- Top member of a bridge over a self-playing steel pan. The whole instrument is lifted by it.
- Datum: the middle of the bar.
- It rests on two uprights of 28.6 x 6.35 mm flat bar, whose outer faces are 394 mm apart, and is joined to them for good.
- Above it: a handle on two posts at 67.5 mm either side, each held by an M4 screw from below.
- Below it: two lamp holders at 116 mm either side, each on one M3 screw.
- Lamp wires run along the underside near the front edge and must be held at 172 mm either side by 2.5 mm cable ties.
- Load: 270 N upward at the handle, at worst all on one post.
- Indoors, visible from all sides. Quantity: one a year.

The load case is a beam on two supports, 388 mm apart between the uprights' middles. With 270 N on one post, 126 mm from its support, the bending moment is 23.0 N·m.

I choose the uprights' own section, 28.6 x 6.35 mm in stainless 304: the edges line up at the weld and one length of bar serves all three pieces. At the 4.5 mm handle hole the section modulus is 24.1 x 6.35²/6 = 162 mm³, so the stress is 142 MPa against a yield of about 205 MPa.

The bar is sawn to 394 mm, flush with the uprights' outer faces, and drilled. The handle and lamp holes, 4.5 and 3.4 mm, lie on the middle line. The two tie holes, also 3.4 mm, lie 8.5 mm in front of it. A tie then goes round the front edge only and holds the wires there, with 4 mm of metal left outside the hole.

The part in CadQuery (millimetres):

```python
"""Crossbar. The origin is the middle of its underside; the front is toward -y."""

import cadquery as cq

INCH = 25.4
SIDES = (-1, 1)  # left, right
CLEAR = {3: 3.4, 4: 4.5, 5: 5.5, 6: 6.6, 8: 9, 10: 11}
BAR_W, BAR_T = 1.125 * INCH, INCH / 4
BRIDGE_W = 394
HANDLE_X = 67.5
FESTOON_X = 116
CROSSBAR_TIE_X = 172
TIE_HOLE_D, TIE_HOLE_Y = 3.4, -8.5  # the crossbar's ties pass through it, near its front edge
CROSSBAR_HOLES = [((s * x, y), d) for x, y, d in ((HANDLE_X, 0, CLEAR[4]), (FESTOON_X, 0, CLEAR[3]), (CROSSBAR_TIE_X, TIE_HOLE_Y, TIE_HOLE_D)) for s in SIDES]

bar = cq.Workplane("XY").box(BRIDGE_W, BAR_W, BAR_T, centered=(True, True, False))
for at, d in CROSSBAR_HOLES:
    bar = bar.cut(cq.Workplane("XY").center(*at).circle(d / 2).extrude(BAR_T))

result = bar
```
